Housing of the wrist half of a robot tool changer; it is also the lock's air cylinder. Datum: centre of the mating face, depths backwards.
- Robot flange at 55: six M10 on 125, 10 mm dowel.
- Steel lock boss: flange 145.95 x 11, eight M6 from behind on 130, dowel 6 at (66, 0).
- Piston for a 100 bore, 45 rod; front stop at 18. Rear cover: 101.9 spigot at 47 to 51, four M5 on 113.2.
- Guide bushings, 20 across and 17.4 long with a 22.8 x 1.9 head, at (-61.5, 62.5) and (63, -60); 8.6 kN sideways.
- Service blocks: M5 at y = ±85, 25 pitch, seats 15 deep; M4 on both sides, 46 pitch; 8 mm locating sleeves.
- The oil block pushes back with 4.9 kN at y = -117.
- Two G1/8 ports, 7 bar. Two M5 Hall switches and their wiring on the -x side, under a 57.6 x 29.6 x 5 cover with three M3.
- Behind the boss flange: an M8 tool sensor at (-31.75, 55), back to 20.5, with its lock nut and a lead to the -x side; six roller springs under M2.5 screws on 85.5, back to 13.8.
- 300 a year.

Nearly every face carries a fit or a thread, and 300 a year pays for no die, so the body is milled from 7075-T6 plate and anodised.

The cylinder is bored from behind. That leaves a 7 mm web between its floor and the boss recess, with the rod seal's groove inside it. A 20° cone at the mouth leads the piston seal in, and the lock airway opens in that cone, clear of the seal.

The ledge on the oil side runs 8 mm further out than the other one. With an edge at y = -90 the 4.9 kN thrust would tip the block about a line 5 mm from its screws: 4.9 x 27 / 5 = 26.5 kN. With the edge at -98 it is 4.9 x 19 / 13 = 7.2 kN, or 1.8 kN a screw.

The Hall switches sit in blind threads at the bottom of milled pockets, so their holes don't break into the bore.

CAD program (build123d, mm):

```python
"""Master body."""

from collections import namedtuple
from math import cos, radians, sin, tan
from build123d import *

UP, DOWN, LEFT, RIGHT, OUTWARD = (0, 0, 1), (0, 0, -1), (-1, 0, 0), (1, 0, 0), (0, 1, 0)
BELOW = (Align.CENTER, Align.CENTER, Align.MAX)
Tap = namedtuple("Tap", "d pitch core depth drilled")
Bore = namedtuple("Bore", "d depth")
Groove = namedtuple("Groove", "d top width")
Pocket = namedtuple("Pocket", "x y length width corner depth")


def circle_of(d, angles, z=0):
    return [(d / 2 * cos(radians(a)), d / 2 * sin(radians(a)), z) for a in angles]


Half = namedtuple("Half", "index hand thick side_row vacuum_t vacuum_row pilot_rows signal_t signal_reach signal_row socket_row room_x")
MASTER = Half(0, 1, 55, 5.5, 54, 27, (42, 14), 45, 31, 5.5, 28, -5)
FLATS = range(30, 360, 60)
REAM_ROOM = 0.6
BODY_W, BODY_H, FACE_H = 160, 180, 159
RECESS = Bore(146, 11)
LEDGE_DEPTH, LEDGE_Y, LEDGE_PITCH, SIDE_PITCH = 15, 85, 25, 46
TOE_L = 8
TOE_T = 16
TOE_R = 10
LEDGE_X = [(k - 2.5) * LEDGE_PITCH for k in range(6)]
LEDGE_HOLES = [(x, y, -LEDGE_DEPTH) for y in (LEDGE_Y, -LEDGE_Y) for x in LEDGE_X]
SIDE_Y = [(k - 1.5) * SIDE_PITCH for k in range(4)]
LEDGE_TAP, SIDE_TAP = Tap(5, 0.8, 4.2, 13.5, 15), Tap(4, 0.7, 3.3, 7.7, 8.8)
SLEEVE_SEAT = Bore(8, 1.5)
LABEL, LABEL_TURN = Pocket(-61, -61, 18, 28, 2.5, 0.4), 45
GUIDES = (-61.5, 62.5), (63, -60)  # not opposite each other: a tool that is turned round stops on the boss
DOWEL_SEAT = Bore(5.98, 6.5)
DOWEL_AT = (66, 0, -RECESS.depth)
ISO_CIRCLE = 125
ISO_CLEAR = 11
ISO_PIN = Bore(10, 11)
ROBOT_BOLTS = circle_of(ISO_CIRCLE, FLATS, -RECESS.depth)
ROBOT_PIN = circle_of(ISO_CIRCLE, [0], -MASTER.thick)
G18 = Tap(9.73, 0.907, 8.8, 8.5, 13)
BORE_D, ROD_D, STROKE, OVERTRAVEL = 100, 45, 13, 3  # drawn locked; the overtravel takes up tolerances and wear
FLOAT = 0.4  # rod and piston clear the body: the boss guides the cam, a PTFE band the piston
FLOOR_Z = -18
PISTON_Z = FLOOR_Z - OVERTRAVEL
MAGNET_T = 2
MAGNET_STEP = 2.5
ROD_GROOVE = Groove(49.2, -12.9, 3.2)
COVER_AF = 111
COVER_R = 6.5
COVER_DEPTH = 4
COVER_REGISTER, COVER_GLAND, BORE_LEAD = Bore(102, 4), Bore(106, 1.15), 2.7  # a 20 degree cone leads the seal into the bore
COVER_Z = COVER_DEPTH - MASTER.thick
COVER_X = COVER_AF / 2 - COVER_R
COVER_CIRCLE = 2 * COVER_X / cos(radians(30))
COVER_TAP = Tap(5, 0.8, 4.2, 10, 12)
COVER_SCREWS = circle_of(COVER_CIRCLE, (60, 120, 240, 300), COVER_Z)
COVER_Y = (COVER_CIRCLE / 2 - COVER_X) * tan(radians(60))
COVER_CORNERS = [(s * p[0], s * p[1]) for s in (1, -1) for p in ((COVER_X, COVER_Y), *COVER_SCREWS[:2], (-COVER_X, COVER_Y))]
AIRWAY_D, AIRWAY_Y, AIRWAY_Z, AIRWAY_L = 4, 16, -46.7, 34  # the lock airway opens in the cone, clear of the seal
LOCK_PORT, UNLOCK_PORT = [(BODY_W / 2, y, AIRWAY_Z) for y in (-AIRWAY_Y, AIRWAY_Y)]
CROSS_AT, RISER_AT, RISER_L = (BODY_W / 2, AIRWAY_Y, -19.5), (68, AIRWAY_Y, -MASTER.thick), 37
PLUG_TAP = Tap(6, 1, 5, 8.5, 10.5)
FLANGE_CIRCLE = 130
BOSS_SCREWS, BOSS_HEAD = circle_of(FLANGE_CIRCLE, [*range(45, 136, 30), *range(225, 316, 30)], -RECESS.depth), Bore(11, 15)
FOOT_R = 42.75
LEAF_SCREWS = circle_of(2 * FOOT_R, FLATS, -RECESS.depth)
LEAF_ROOM = Bore(13, 3.3)
PIN_ROOM = Bore(17, 41)
BUSH_HEAD = Bore(23, 2)
BUSH_SEAT = Bore(20, 18)
SENSOR_COVER = Pocket(-13, -29, 58, 30, 4.5, 5)
SENSOR_WELLS = [Pocket(-29.5, -29, 21, 24, 4.5, 18), Pocket(-3, -29, 14, 26.5, 6.5, 21),
                Pocket(-16, -21.5, 32, 9, 4.3, 18)]
GASKET_GAP = 0.8
SENSOR_GLAND = SENSOR_COVER._replace(x=-17.75, length=48.5, depth=SENSOR_COVER.depth + GASKET_GAP)
SENSOR_SCREWS = [(-13, -29), (9, -20), (9, -38)]
M3_TAP = Tap(3, 0.5, 2.5, 7.5, 9)
HALL_TAP = Tap(5, 0.5, 4.5, 7.1, 7.9)
HALLS = [(SENSOR_WELLS[1].depth - BODY_W / 2, SENSOR_WELLS[1].x, PISTON_Z - MAGNET_STEP + MAGNET_T / 2 - s) for s in (0, STROKE)]
PRESENCE_AT, = circle_of(127, [120])
PRESENCE_ROOM = Bore(16, 24)  # for its lock nut and a loop of its lead
LEAD_WAY, LEAD_GROOVE, LEAD_HOLE = [(-29.4, 53.6), (-65.2, -8.5)], Bore(3, 3.5), Bore(6, 8)  # covered by the flange and potted
CLEAR = {2.5: 2.7, 3: 3.4, 4: 4.5, 5: 5.5, 6: 6.6}


def guides(half, z=0):
    return [(half.hand * x, y, z) for x, y in GUIDES]


def side_holes(half, side):
    """The module holes of a body: side 1 takes the air module, side -1 the signal module."""
    return [(side * half.hand * BODY_W / 2, y, -(half.signal_row if side < 0 < y else half.side_row)) for y in SIDE_Y]


def at_z(points, z):
    return [(p[0], p[1], z) for p in points]


def mouths(points, way=UP):
    return Locations(*[Plane(p, z_dir=way) for p in points])


def counterbore(d, depth):
    Cylinder(d / 2, depth, align=BELOW, mode=Mode.SUBTRACT)


def drill(d, depth):
    add(turned([(0, 0), (d, 0), (d, -depth), (0, -depth - d / 2 * tan(radians(20)))]), mode=Mode.SUBTRACT)


def ream(d, depth):
    counterbore(d, depth)
    drill(round(d) - 0.2, depth + REAM_ROOM)


def tap(thread):
    counterbore(thread.d, thread.depth)
    drill(thread.core, thread.drilled)


def flat_tap(thread):
    counterbore(thread.d, thread.depth)
    counterbore(thread.core, thread.drilled)


def turned(profile):
    """A solid of revolution about z, from (diameter, z) corners."""
    with BuildPart() as part:
        with BuildSketch(Plane.XZ):
            Polygon(*[(d / 2, z) for d, z in profile], align=None)
        revolve(axis=Axis.Z)
    return part.part


def groove(size, from_d):
    low = size.top - size.width
    add(turned([(size.d, size.top), (from_d, size.top), (from_d, low), (size.d, low)]), mode=Mode.SUBTRACT)


def slab(size, gap=0):
    with BuildPart() as part:
        with BuildSketch():
            RectangleRounded(size.length - gap, size.width - gap, size.corner - gap / 2)
        extrude(amount=-size.depth)
    return part.part


def cover_shape(gap=0, z=0):
    with BuildSketch(Plane.XY.offset(z)) as sketch:
        Polygon(*COVER_CORNERS, align=None)
        offset(amount=COVER_R - gap / 2)
    return sketch.sketch


def body_plate(half):
    with BuildPart() as part:
        Box(BODY_W, FACE_H, LEDGE_DEPTH, align=BELOW)
        with Locations((0, 0, -LEDGE_DEPTH)):
            Box(BODY_W, BODY_H, half.thick - LEDGE_DEPTH, align=BELOW)
        with BuildSketch(Plane((0, -BODY_H / 2, -LEDGE_DEPTH))):
            Rectangle(BODY_W, TOE_L, align=(Align.CENTER, Align.MAX))
            with Locations((-BODY_W / 2, -TOE_R), (BODY_W / 2, -TOE_R)):
                SlotCenterToCenter(2 * TOE_R, 2 * TOE_R, mode=Mode.SUBTRACT)
        extrude(amount=-TOE_T)
        counterbore(*RECESS)
        with Locations(Location((half.hand * LABEL.x, LABEL.y, 0), half.hand * LABEL_TURN)):
            add(slab(LABEL), mode=Mode.SUBTRACT)
        with mouths([DOWEL_AT]):
            ream(*DOWEL_SEAT)
        with mouths(LEDGE_HOLES):
            counterbore(*SLEEVE_SEAT)
            tap(LEDGE_TAP)
        for side in (1, -1):
            with mouths(side_holes(half, side), (side * half.hand, 0, 0)):
                counterbore(*SLEEVE_SEAT)
                tap(SIDE_TAP)
    return part.part


def bar(outline):
    """An outline from top to bottom, closed along the axis."""
    return turned([(0, outline[0][1]), *outline, (0, outline[-1][1])])


with BuildPart() as part:
    add(body_plate(MASTER))
    counterbore(ROD_D + FLOAT, MASTER.thick)
    groove(ROD_GROOVE, 0)
    with mouths(LEAF_SCREWS):
        counterbore(*LEAF_ROOM)
    extrude(cover_shape(z=COVER_Z), -COVER_DEPTH, mode=Mode.SUBTRACT)
    mouth = COVER_Z + COVER_REGISTER.depth
    add(bar([(BORE_D, FLOOR_Z), (BORE_D, mouth + BORE_LEAD), (COVER_REGISTER.d, mouth), (COVER_REGISTER.d, COVER_Z)]), mode=Mode.SUBTRACT)
    with mouths([(0, 0, COVER_Z)], DOWN):
        counterbore(*COVER_GLAND)
    with mouths(COVER_SCREWS, DOWN):
        tap(COVER_TAP)
    with mouths(at_z(BOSS_SCREWS, -MASTER.thick), DOWN):
        counterbore(*BOSS_HEAD)
        counterbore(CLEAR[6], MASTER.thick)
    with mouths(ROBOT_BOLTS):
        counterbore(ISO_CLEAR, MASTER.thick)
    with mouths(ROBOT_PIN, DOWN):
        ream(*ISO_PIN)
    with mouths(guides(MASTER)):
        counterbore(*BUSH_HEAD)
        counterbore(*BUSH_SEAT)
        drill(*PIN_ROOM)
    with mouths([LOCK_PORT, UNLOCK_PORT], RIGHT):
        tap(G18)
    with mouths([LOCK_PORT, CROSS_AT], RIGHT):
        drill(AIRWAY_D, AIRWAY_L)
    with mouths([CROSS_AT], RIGHT):
        tap(PLUG_TAP)
    with mouths([RISER_AT], DOWN):
        drill(AIRWAY_D, RISER_L)
        tap(PLUG_TAP)
    for well in (SENSOR_COVER, SENSOR_GLAND, *SENSOR_WELLS):
        with Locations(Plane((-BODY_W / 2, well.x, well.y), x_dir=OUTWARD, z_dir=LEFT)):
            add(slab(well), mode=Mode.SUBTRACT)
    with mouths([(SENSOR_COVER.depth - BODY_W / 2, *p) for p in SENSOR_SCREWS], LEFT):
        tap(M3_TAP)
    with mouths(HALLS, LEFT):
        flat_tap(HALL_TAP)
    with BuildSketch(Plane.XY.offset(-RECESS.depth)):
        SlotCenterPoint((Vector(LEAD_WAY[0]) + LEAD_WAY[1]) / 2, LEAD_WAY[1], LEAD_GROOVE.d)
    extrude(amount=-LEAD_GROOVE.depth, mode=Mode.SUBTRACT)
    with mouths(at_z([PRESENCE_AT], -RECESS.depth)):
        counterbore(*PRESENCE_ROOM)
    with mouths(at_z(LEAD_WAY[1:], -RECESS.depth)):
        counterbore(*LEAD_HOLE)

result = part.part
```
